- Carries a pair of rollers that run on finished paving and set the height of a paver clamp. It slides in a sleeve on the clamp and is locked at one of two heights, 20 mm apart.
- Datum: the axis of the 16 mm cross pin on which the roller carrier swings.
- The sleeve is square, with a 42 mm bore, and reaches from 54 to 129 mm above the datum at the lower setting.
- An 8 mm lock pin crosses the sleeve at right angles to the carrier's pin, 104 mm above the datum.
- The carrier's cheeks are 40.6 mm apart. Its two stop plates land on opposite faces of the post, 6 to 26 mm below the datum.
- A lifting tab is welded across the top.
- Worst load: 3.3 kN upward at the rollers' axle, which lies 32 mm to one side of the datum, in the lock pin's direction. A stop plate then keeps the carrier from swinging up.
- Wet sand. 400 a year.

Sleeve and carrier both want a square bar of about 40 mm, so I take 40 × 40 × 3 mm tube in S355. It has 1 mm of room a side in the sleeve, which sand and zinc will not jam, and 0.3 mm a side in the carrier.

It is sawn to 160 mm. The lower end reaches 26 mm below the pivot, just far enough for the stops to land fully on its faces. The upper end stands 5 mm out of the sleeve at the lower setting, so the tab can be reached.

Two 8.5 mm cross holes, 104 and 84 mm above the pivot, give the two heights. The load acts 32 mm to one side, so the post leans in the sleeve's play and the lock pin presses on one 3 mm wall alone: 3,300 / (3 × 8) = 138 MPa. The pivot hole is 16.25 mm. There the stop plate, which presses about 16 mm below the pivot, adds 3,300 × 32 / 16 = 6,600 N sideways. Together that is √(3,300² + 6,600²) = 7,380 N on two walls: 7,380 / (2 × 3 × 16) = 77 MPa. Both are well below the 355 MPa at which S355 yields. All holes are drilled in one jig, so left and right posts stand equally high.

The part in build123d (millimetres):

```python
"""Roller post.

It stands on z = 0, so the datum, the axis of the carrier's pin, lies at z = 26.
POST_Z, POST_PIN_Z and CARRIER_Z are heights above the paving at the lower setting.
"""

from build123d import *

LOCK_PIN_HOLE = 8.5
POST_W = 40
POST_WALL = 3
POST_Z = (110, 270)
POST_PIN_Z = 240
POST_PIN_PITCH = 20
POST_PIVOT_HOLE = 16.25
CARRIER_Z = 136


def box_section(w, h, wall):
    with BuildSketch() as shape:
        RectangleRounded(w, h, 2 * wall)
        RectangleRounded(w - 2 * wall, h - 2 * wall, wall, mode=Mode.SUBTRACT)
    return shape.sketch


def discs(d, *centres):
    with BuildSketch() as shape:
        with Locations(*centres or [(0, 0)]):
            Circle(d / 2)
    return shape.sketch


def pinned_post(w, wall, z0, z1, pin_zs):
    with BuildPart() as post:
        extrude(box_section(w, w, wall), z1 - z0)
        extrude(Plane.YZ * discs(LOCK_PIN_HOLE, *[(0, z - z0) for z in pin_zs]), w, both=True, mode=Mode.SUBTRACT)
    return post.part


with BuildPart() as post:
    add(pinned_post(POST_W, POST_WALL, *POST_Z, [POST_PIN_Z, POST_PIN_Z - POST_PIN_PITCH]))
    extrude(Plane.XZ * discs(POST_PIVOT_HOLE, (0, CARRIER_Z - POST_Z[0])), POST_W, both=True, mode=Mode.SUBTRACT)

result = post.part
```
